Four dummy lamps sit along the roof of a truck-shaped drinks cooler. They are never lit, but they should glint in the sun. Design the bright backing that carries each clear lens and holds it to the roof.

The datum is the flat front of a roof pod, about 38 mm across before its edge rounds away. A 12 mm hole is drilled through it at the centre. The polyethylene skin is 4.5 mm thick, but can be a fifth thicker or thinner. Only the front is within reach, and the cavity ends 17 mm behind the face. The lens is a disc 37 mm across and 1.4 mm thick, glued in.

It must not rattle while driving, and it goes on by hand without tools. Rain and sun. 8,000 a year.

The glint decides the material: plating-grade ABS, injection moulded and chromed. A dish 39.4 mm across has a 1.5 mm floor and a 3.5 mm rim, with a 37.1 mm recess that centres the lens for gluing.

The uncertain skin decides the back. An anchor 16.5 mm long goes through the hole, and its two arms, about 1.2 mm thick at the root, spring out behind. Each arm has two steps, at depths of 4.75 and 5.6 mm. The first catches a nominal skin, and the second still catches one of 5.4 mm.

On a thin skin the steps would leave the dish loose, so a cross under the floor, 12.08 mm over its arms, presses into the 12 mm hole and stops the rattle. Four thin arms give way more easily than a full peg would. Anchor and cross are masked before plating. To pass the hole, the anchor's arms bend in by about 0.8 mm, which strains their roots by some 2 %: bare ABS bears that once, but nickel and chrome would crack and could take the arm with them. The arms' steps are undercut, so the tool needs a slide on either side of the anchor.

The part in CadQuery (millimetres):

```python
"""Lamp reflector, unlit trim. z = 0 is the pod's flat front, with the hole's axis on z; z points forward, out of the pod."""

import cadquery as cq

LEAD_IN = 0.4
SKIN = 4.5
LAMP_R, LAMP_H, LAMP_FLOOR, LAMP_PEG = 19.7, 3.5, 1.5, 12
BARBS = [(0.2, SKIN + 0.25), (0.6, SKIN + 1.1)]  # height and depth of two steps; the second takes a skin that is 20 % too thick
ANCHOR_L, ANCHOR_W, ANCHOR_T, PEG_PRESS = 16.5, 3, 1.2, 0.08
LENS_R = 18.5


def about_second(points):
    """Half an outline, completed by its image across the second axis."""
    return [*points, *[(-a, b) for a, b in points[::-1] if a]]


def turned(points):
    """A solid turned about z from an outline (r, z)."""
    return cq.Workplane("XZ").polyline(points).close().revolve(360, (0, 0, 0), (0, 1, 0))


reflector = turned([(0, 0), (LAMP_R, 0), (LAMP_R - 0.1, LAMP_H), (LENS_R + 0.05, LAMP_H), (LENS_R + 0.05, LAMP_FLOOR), (0, LAMP_FLOOR)])

# a cross that is tight in the pod's hole, so that it does not rattle on a thin skin
peg_r = (LAMP_PEG + PEG_PRESS) / 2
bar = cq.Workplane("XY").rect(2 * LAMP_PEG, ANCHOR_T).extrude(-SKIN)
cross = bar.union(bar.rotate((0, 0, 0), (0, 0, 1), 90)).intersect(
    turned([(0, 0), (peg_r, 0), (peg_r, -2.6), (peg_r - LEAD_IN, -3.4), (0, -3.4)])
)

# an anchor whose stepped arms spring out behind the skin
stem, fork = ANCHOR_T / 2, 2.5 - ANCHOR_L
(near_r, near_z), (far_r, far_z) = ((LAMP_PEG / 2 + height, -depth) for height, depth in BARBS)
anchor = [(stem, 0), (stem, fork), (stem + 0.8, fork), (near_r - ANCHOR_T, near_z), (near_r, near_z), (near_r, far_z), (far_r, far_z), (1.5, -ANCHOR_L)]
anchor = cq.Workplane("XZ").polyline(about_second(anchor)).close().extrude(ANCHOR_W / 2, both=True)

result = reflector.union(cross).union(anchor)
```
